- Holds a small loudspeaker behind the belly of a robot that talks to guests.
- Datum: the centre of the sound holes on the belly's outer skin, with depth measured inward, square to the skin.
- The skin is 2.8 mm ABS. It curves sideways with a radius of about 120 mm and is nearly straight up and down.
- The sound holes lie within 19 mm of the centre and must stay open.
- The speaker weighs 40 g. Its rim is 44 mm across and 3 mm thick, and its magnet points inward. It goes in from behind.
- Sound should leave through the holes, not leak into the body.
- No load beyond the speaker's weight and the shaking of the drive.
- 300 a year.

A flat round speaker has to meet a curved skin, and the joint should be tight. I print a ring in PA12 powder whose front face is the belly's inner surface, less 0.15 mm for adhesive. No tool is needed at this volume, and the ring closes the space between speaker and skin all round.

It is 49 mm across. The bore is 40 mm, so it stays clear of the outermost sound holes, which end 19 mm from the centre.

At the back a recess 44.4 mm across and 3 mm deep takes the speaker's rim flush, with 0.2 mm of play all round. That leaves a shelf 2.2 mm wide for the rim to be glued on, and a 2.3 mm wall round it. The shelf lies 9 mm behind the outer skin, which keeps the cone at least 4 mm away from the holes.

The model, in CadQuery:

```python
"""Speaker seat."""

import math
import cadquery as cq

FRONT = -1
BOND = 0.15
TORSO_WALL = 2.8
BUST = [(880, 126, 116, 122, 2, 2), (920, 116, 104, 101, 2, 2), (960, 106, 96, 83, 2, 2), (1000, 100, 93, 71, 2, 2), (1035, 100, 91, 66, 2.05, 2.05), (1062, 106, 93, 66, 2.2, 2.1),
        (1105, 122, 101, 81, 2.4, 2.2), (1185, 138, 113, 101, 2.6, 2.3), (1240, 143, 101, 101, 2.5, 2.3), (1278, 140, 80, 92, 2.3, 2.2), (1300, 116, 66, 83, 2.1, 2.1),
        (1322, 74, 51, 70, 2, 2), (1345, 46, 39, 55, 2, 2), (1370, 39, 35, 47, 2, 2), (1386, 43, 50, 50, 2, 2), (1400, 52, 72, 57, 2, 2), (1425, 67, 84, 70, 2, 2),
        (1470, 85, 91, 87, 2.1, 2), (1515, 91, 95, 93, 2.1, 2)]
CROWN = 85
NECK_Z = 1370
RELIEF = [((48, 1056), (66, 1060), 23, -3.5), ((66, 1060), (80, 1071), 23, -3.5), ((27, 1105), (42, 1215), 26, 3.5)]
GRILLE_Z = 950
SPEAKER_D, SEAT_D, SEAT_DEPTH = 44, 49, 9


def sin(degrees):
    return math.sin(math.radians(degrees))


def cos(degrees):
    return math.cos(math.radians(degrees))


DOME = [(math.sqrt(1 - f * f), f) for f in (0.97, 0.9, 0.8, 0.65, 0.5, 0.35, 0.2, 0.1)]


def ease(t):
    t = min(max(t, 0), 1)
    return t * t * (3 - 2 * t)


def faired(rows, step):
    """Rows at even steps, on curves that pass through the given ones and never overshoot them."""
    spans = [math.hypot(b[0] - a[0], max(abs(v - u) for u, v in zip(a[1:5], b[1:5]))) for a, b in zip(rows, rows[1:])]
    rates = [[(v - u) / h for u, v in zip(a, b)] for a, b, h in zip(rows, rows[1:], spans)]
    slopes = [rates[0], *([2 * p * q / (p + q) if p * q > 0 else 0 for p, q in zip(a, b)] for a, b in zip(rates, rates[1:])), rates[-1]]
    count, out = round(sum(spans) / step), []
    for i in range(count + 1):
        s, k = i * sum(spans) / count, 0
        while k < len(spans) - 1 and s > spans[k]:
            s, k = s - spans[k], k + 1
        t, h = s / spans[k], spans[k]
        out.append([a + (b - a) * ease(t) + h * t * (1 - t) * (p * (1 - t) - q * t) for a, b, p, q in zip(rows[k], rows[k + 1], slopes[k], slopes[k + 1])])
    return out


def oval(angle, fullness):
    size = (abs(cos(angle)) ** fullness + abs(sin(angle)) ** fullness) ** (-1 / fullness)
    return cos(angle) * size, sin(angle) * size


def relief(angle, height):
    """How far the torso's scoops and ridges move its skin, at an angle from +x."""
    here, lifts = cq.Vector(2 * abs((angle + 270) % 360 - 180), height), [0]  # 2 mm to the degree
    for (a0, h0), (a1, h1), width, lift in RELIEF:
        start, way = cq.Vector(2 * a0, h0), cq.Vector(2 * (a1 - a0), h1 - h0)
        along = min(max((here - start).dot(way) / way.dot(way), 0), 1)
        lifts.append(lift * ease(1 - (here - start - way * along).Length / width))
    return min(lifts) + max(lifts)


def upright_rings(rows, low, high, step, count, side, lift):
    """Level sections between two heights. Each starts opposite the side that is kept."""
    rings = []
    for height, half, front, back, full_front, full_back in faired(rows, step):
        if low <= height <= high:
            rings.append([])
            for angle in (360 * k / count - 90 * side for k in range(count)):
                u, v = oval(angle, full_back if sin(angle) > 0 else full_front)
                more = lift(angle, height)
                rings[-1].append(cq.Vector((half + more) * u, ((back if v > 0 else front) + more) * v, height))
    return rings


def hull(rings, inset):
    """A smooth solid through the rings, with its whole skin set in by inset."""
    wires, count = [], len(rings[0])
    for i, ring in enumerate(rings):
        below, above = rings[max(i - 1, 0)], rings[min(i + 1, len(rings) - 1)]
        spots = [p - (ring[(k + 1) % count] - ring[k - 1]).cross(above[k] - below[k]).normalized() * inset for k, p in enumerate(ring)]
        if i in (0, len(rings) - 1):
            middle = sum(spots, cq.Vector()) * (1 / count)
            normal = (ring[count // 3] - ring[0]).cross(ring[count // 2] - ring[0]).normalized()
            spots = [p - normal * (p - middle).dot(normal) for p in spots]
        skin = cq.Edge.makeSpline(spots[1:], parameters=list(range(count - 1)))
        wires.append(cq.Wire.assembleEdges([skin, cq.Edge.makeLine(spots[-1], spots[1])]))
    return cq.Solid.makeLoft(wires)


def bust_rings(side):
    top = BUST[-1]
    crown = [(top[0] + CROWN * rise, *(v * f for v in top[1:4]), *top[4:]) for rise, f in DOME]
    return upright_rings(BUST + crown, BUST[0][0], top[0] + CROWN, 8, 48, side, relief)


def bust_body(side, inset, low, high):
    return hull([ring for ring in bust_rings(side) if low <= ring[0].z <= high], inset)


def on_skin(body, side, x, z):
    """The place on a body's skin at x and z, with its z axis pointing out."""
    ray = cq.Edge.makeLine(cq.Vector(x, 0, z), cq.Vector(x, 500 * side, z))
    ends = [p for edge in ray.intersect(body).Edges() for p in (edge.startPoint(), edge.endPoint())]
    point = max(ends, key=lambda p: side * p.y)
    spot = cq.Vertex.makeVertex(*point.toTuple())
    normal = min(body.Faces(), key=lambda face: face.distance(spot)).normalAt(point)
    return cq.Location(cq.Plane(point, cq.Vector(0, 0, 1).cross(normal), normal))


def on_torso(side, z, x=0):
    return on_skin(bust_body(side, 0, BUST[0][0], NECK_Z + 20), side, x, z)


inside = bust_body(FRONT, TORSO_WALL + BOND, BUST[0][0], GRILLE_Z + 70).moved(on_torso(FRONT, GRILLE_Z).inverse)
base = cq.Workplane("XY", origin=(0, 0, -SEAT_DEPTH - 3))
seat = (
    base.circle(SEAT_D / 2).circle(SPEAKER_D / 2 - 2).extrude(SEAT_DEPTH + 8)
    .cut(base.circle(SPEAKER_D / 2 + 0.2).extrude(3))
    .intersect(cq.Workplane(obj=inside))
)

result = seat
```
